The glass electrode of a benchtop pH meter feeds a very high-resistance input, and stray fields there show up as a wrong reading. Design the can that screens it on the main board.

Datum is the centre of the patch to cover, on the board's top face.
- Patch: 25 mm in x by 31 mm in y.
- Solder pads, joined to the screen's potential: four, at x = ±12.9, y = ±8. Tracks cross under the rest of the edge and need 0.5 mm of air.
- Coax socket: at (4, -8), inside the can, its top 8.1 mm above the board. The plug's nut is 9.2 mm over its corners and must turn freely. The cable leaves toward +y, over the can, so stay below the socket's top.
- Board screw: head 5.5 mm across at (17, -20).

It carries no load and sits dry inside the case. We need 3,000 a year.

The can has to close over the input, solder to four pads and let a coax plug in from above.

I cut it from 0.3 mm DC01 steel by laser, fold down four walls and tin it so that it takes solder. At 3,000 a year that needs no blanking die.

It measures 26 x 32 mm outside, which covers the patch and misses the screw head. The blank is a plain cross. Each wall stops 1.1 mm short of the corner, so the folded walls don't run into each other.

Only four feet, 1.6 mm wide, reach the board. The remaining edge stands 0.5 mm up, clear of the tracks, and the narrow feet draw little heat from the iron.

At 6 mm high the lid leaves 2.1 mm of the socket standing out for its plug. The 11 mm square window gives the turning nut about 0.9 mm all round.

CAD program (FreeCAD, mm):

```python
"""Input shield."""

import FreeCAD as App
import Part
from FreeCAD import Vector

SHIELD = (26, 32)
SHIELD_H = 6
SHIELD_T = 0.3
SHIELD_NOTCH = 1.1
SHIELD_GAP, SHIELD_FOOT, SHIELD_FEET = 0.5, 1.6, 16  # the walls stand clear of the tracks, on four feet
INPUT_AT = (4, -8)
INPUT_HOLE = 11


def rounded(span, length, height, radius):
    """A block centred on the origin in x and y, its two top edges along y rounded."""
    block = Part.makeBox(span, length, height, Vector(-span / 2, -length / 2, 0))
    edges = [
        e for e in block.Edges
        if abs(abs(e.CenterOfMass.x) - span / 2) < 1e-6 and abs(e.CenterOfMass.z - height) < 1e-6
    ]
    return block.makeFillet(radius, edges)


def channel(span, width):
    """A roof with a wall down each side, short of the full width by a notch at each end."""
    length = width - 2 * SHIELD_NOTCH
    outer = rounded(span, length, SHIELD_H, 2 * SHIELD_T)
    inner = rounded(span - 2 * SHIELD_T, length, SHIELD_H - SHIELD_T, SHIELD_T)
    return outer.cut(inner)


shield = channel(*SHIELD)
shield = shield.fuse(channel(*SHIELD[::-1]).rotated(Vector(0, 0, 0), Vector(0, 0, 1), 90)).removeSplitter()

gap = Part.makeBox(SHIELD[0], SHIELD[1], SHIELD_GAP, Vector(-SHIELD[0] / 2, -SHIELD[1] / 2, 0))
for y in (-SHIELD_FEET / 2, SHIELD_FEET / 2):
    gap = gap.cut(Part.makeBox(SHIELD[0], SHIELD_FOOT, SHIELD_GAP, Vector(-SHIELD[0] / 2, y - SHIELD_FOOT / 2, 0)))
shield = shield.cut(gap)

hole = Part.makeBox(
    INPUT_HOLE, INPUT_HOLE, SHIELD_H,
    Vector(INPUT_AT[0] - INPUT_HOLE / 2, INPUT_AT[1] - INPUT_HOLE / 2, 0),
)
upright = [e for e in hole.Edges if abs(e.CenterOfMass.z - SHIELD_H / 2) < 1e-6]
shield = shield.cut(hole.makeFillet(INPUT_HOLE / 4, upright))

result = shield.removeSplitter()
Part.show(result)
```
